The brush roller of a robot vacuum cleaner is shut into its housing from below by this part, which owners take off by hand to cut hair away. Axes in mm from the roller's middle: x left, y rearward, z up; the floor is at z -20.

1. Roller: bristles 21 in radius, 150 long.
2. Housing: lower edge at z -15, inner walls at y ±21.6, ends at x ±82. The left end has a wall from x 79.5 outward, and the gear case beyond it reaches down to z -15.5. Ledges 14 long, top at z 1, outer edge at y ±26.5: centred on x ±60 in front, ±46 behind. The front wall has a notch from x 19.85 to 26.15, up to z -12.25.
3. Idle bearing plate: outer face at x -78.8, foot at z -15; it must not slide outward.
4. A rubber lip, 151.6 x 6.9 at its root, is bonded on behind the roller and ends 1 above the floor.
5. Chassis opening: y ±32.
6. Sills push it rearward with up to 19 N.
7. 60,000 a year; it must fit one way round only.

Hand removal rules out screws, so four hooks are moulded onto an ABS plate, 2 mm thick and 58 mm wide.

The window reaches 15.5 mm ahead of the axis and 152 mm along it. The bristles are 14.7 mm out at the plate's upper face, so they clear it by 0.8 mm. Behind the window a recess 0.8 mm deep takes the lip.

Each hook is 6.8 mm wide, holds 16 mm above the plate and overlaps its ledge by 0.7 mm. Bending by that much strains it by less than 1 %. The holding face slopes, so a firm pull opens it; I estimate 30 N for all four, to be tested. Windows in the plate let the mould's steel form the barbs without slides.

The push of a sill must not break the hooks, so after 0.2 mm the rear one of two long ribs bears on the housing's inner wall. The sloping faces of the front hooks lie against the edges of their ledges from the start, so these hooks bend by about 0.2 mm until then, far less than the 0.7 mm of snapping on. A short key fits the notch in the front wall, so the guard goes on one way round only. A third rib, 0.2 mm outside the bearing plate, keeps its foot in place. The front lower edge is bevelled.

The part in CadQuery (millimetres):

```python
"""Roller guard."""

from math import radians, tan
import cadquery as cq

HANDS = (1, -1)
DRAFT = 0.6
SHUT_OFF = 3
HOOK_W, HOOK_T, BARB, HOOK_RAMP, HOOK_NOSE, HOOK_WINDOW, HOOK_PLAY = 6.8, 1.4, 0.8, 55, 2.6, 2.8, 0.1  # all snap hooks
CORE_L = 150
ARCH_R = 21.5
ARCH_X = 79.5
ARCH_WALL = 2.1
ARCH_BOTTOM = -15
GEARBOX_X = 82
IDLE_PLATE = (2.5, 3.8)
GUARD_CATCH_Y = 26.5
GUARD_HOOK_X, GUARD_KEY, GUARD_WINDOW, SKID = (60, 46), (20, 26), 15.5, 30  # front and rear hooks differ, and a key takes one way round only; edges that meet a step slope


def slope(height):
    """What the draft takes off over a height."""
    return height * tan(radians(DRAFT))


def block(x0, x1, y0, y1, z0, z1):
    middle = ((x0 + x1) / 2, (y0 + y1) / 2, (z0 + z1) / 2)
    return cq.Workplane("XY", origin=middle).box(abs(x1 - x0), abs(y1 - y0), abs(z1 - z0))


def barb(catch):
    """Foot and tip of the ramp by which a hook holds; a sloping one lets go under a firm pull."""
    return [(x, catch + x / tan(radians(HOOK_RAMP))) for x in (-HOOK_PLAY, BARB - HOOK_PLAY)]


def hook_flanks(low, catch):
    """A hook widens from its nose to its root, and its window with it."""
    nose = catch + HOOK_NOSE
    narrow = HOOK_W / 2
    wide = narrow + (nose - low) * tan(radians(SHUT_OFF))
    return (
        cq.Workplane("YZ")
        .polyline([(-wide, low), (wide, low), (narrow, nose), (-narrow, nose)])
        .close()
        .extrude(5, both=True)
    )


def hook(at, turn, root, catch):
    """An upright snap hook; its barb points along turn, over an edge that lies at 'at'."""
    foot, tip = barb(catch)
    lean, nose = slope(foot[1] - root), catch + HOOK_NOSE
    side = [(-HOOK_PLAY - lean, root), foot, tip, (tip[0], tip[1] + 0.3), (-0.4, nose), (-HOOK_T, nose), (-HOOK_T - lean - 0.3, root)]
    arm = cq.Workplane("XZ").polyline(side).close().extrude(HOOK_W, both=True).intersect(hook_flanks(root, catch))
    return arm.rotate((0, 0, 0), (0, 0, 1), turn).translate((*at, 0))


def hook_window(at, turn, far, catch):
    """The window through the plate under a hook: the steel that forms its barb."""
    foot, tip = barb(catch)
    side = [(-HOOK_PLAY - slope(foot[1] - far), far), (HOOK_WINDOW, far), (BARB + 0.6, tip[1]), tip, foot]
    blade = cq.Workplane("XZ").polyline(side).close().extrude(HOOK_W, both=True).intersect(hook_flanks(far, catch))
    return blade.rotate((0, 0, 0), (0, 0, 1), turn).translate((*at, 0))


def guard_key():
    return block(*GUARD_KEY, -ARCH_R - ARCH_WALL, 1.3 - ARCH_R, ARCH_BOTTOM, ARCH_BOTTOM + 2.6)


GUARD_HOOKS = [((hand * x, way * GUARD_CATCH_Y), -90 * way) for hand in HANDS for x, way in zip(GUARD_HOOK_X, (-1, 1))]


def skid_y(z):
    """The slope behind the guard's window, which runs on down the lip."""
    return GUARD_WINDOW + (ARCH_BOTTOM - 1 - z) / tan(radians(SKID))


def lip_section():
    root, low = ARCH_BOTTOM - 1.2, ARCH_BOTTOM - 4
    return [(skid_y(root), root), (skid_y(low), low), (skid_y(low) + 2, low), (skid_y(low) + 2, root)]


low, top, y, x = ARCH_BOTTOM - 2, ARCH_BOTTOM, GUARD_CATCH_Y + 2.5, CORE_L / 2 + 1
(front, root), rear = lip_section()[0], lip_section()[-1][0]

guard = (
    cq.Workplane("YZ", origin=(-GEARBOX_X, 0, 0))
    .polyline([(-y, top), (-y, top - 1), (-y + 2, low), (y, low), (y, top)])
    .close()
    .extrude(2 * GEARBOX_X - 0.3)
)
window = (
    cq.Workplane("YZ")
    .polyline([(-GUARD_WINDOW, top), (-GUARD_WINDOW, low), (rear + 0.1, low), (rear + 0.1, root), (front, root), (GUARD_WINDOW, top - 1), (GUARD_WINDOW, top)])
    .close()
    .extrude(x, both=True)
)
guard = guard.cut(window)

# these locate it in the housing
for way in HANDS:
    guard = guard.union(block(-x, ARCH_X - 0.25, way * (ARCH_R - 1.3), way * (ARCH_R - 0.1), top, top + 2))
guard = guard.union(guard_key())

guard = guard.union(block(-CORE_L / 2 - IDLE_PLATE[1] - 1.8, -CORE_L / 2 - IDLE_PLATE[1] - 0.2, -15, 15, top, top + 2.6))  # holds the foot of the idle block

for at, turn in GUARD_HOOKS:
    guard = guard.cut(hook_window(at, turn, low, 1))
for at, turn in GUARD_HOOKS:
    guard = guard.union(hook(at, turn, top, 1))

result = guard
```
